A press motor stands on a 12 mm steel plate that swings through about 10 degrees to tension the belts, and two of these pieces carry the plate on its 20 mm hinge shaft. The shaft's axis runs 86 mm below the plate's underside and 25 mm in from its rear edge; each piece stands flush with one side edge of the plate, 3 mm inside a fixed boss, and the two bores must line up over 342 mm. Weight and belt pull, which acts beyond one edge, load a single piece with up to 1 kN; make 120 a year.

At 1 kN, strength is not the question. What matters is a stiff joint to the plate and two bores that line up.

I cut the piece from 20 mm S235 plate by laser and weld its upper edge under the motor plate. That edge is 109 mm long and runs forward from the hinge, under the motor, so the weld has a long base against tipping. From there the front edge slopes in to an eye that keeps at least 9 mm of steel round the bore. The two lower corners are rounded to 16 mm.

Welding would pull separately finished holes out of line. Both 20 mm bores are therefore drilled after welding, in one setting. The thickness gives each a bearing length equal to the shaft's diameter.

CAD program (FreeCAD, mm):

```python
"""Knuckle. The origin lies on the hinge shaft's axis; x runs toward the motor plate's rear edge, y up to its underside."""

import FreeCAD as App
import Part
from FreeCAD import Vector

MOTOR_H = 100
MOTOR_PLATE_T = 12
KNUCKLE_T, KNUCKLE_EYE, KNUCKLE_TAIL = 20, (-14, 19, -20), -90
HINGE_W = -198
HINGE_D = 20

(near, far, foot), reach = KNUCKLE_EYE, -HINGE_W - MOTOR_H - MOTOR_PLATE_T

corners = [(near, foot), (far, foot), (far, reach), (KNUCKLE_TAIL, reach)]
points = [Vector(x, y, -KNUCKLE_T) for x, y in corners]
outline = Part.makePolygon(points + points[:1])
part = Part.Face(outline).extrude(Vector(0, 0, KNUCKLE_T))

# Round the two upright edges at the foot
foot_edges = [
    e for e in part.Edges
    if abs(e.CenterOfMass.y - foot) < 0.01 and abs(e.CenterOfMass.z + KNUCKLE_T / 2) < 0.01
]
part = part.makeFillet(16, foot_edges)

hole = Part.makeCylinder(HINGE_D / 2, KNUCKLE_T + 2, Vector(0, 0, -KNUCKLE_T - 1))
result = part.cut(hole)
Part.show(result)
```
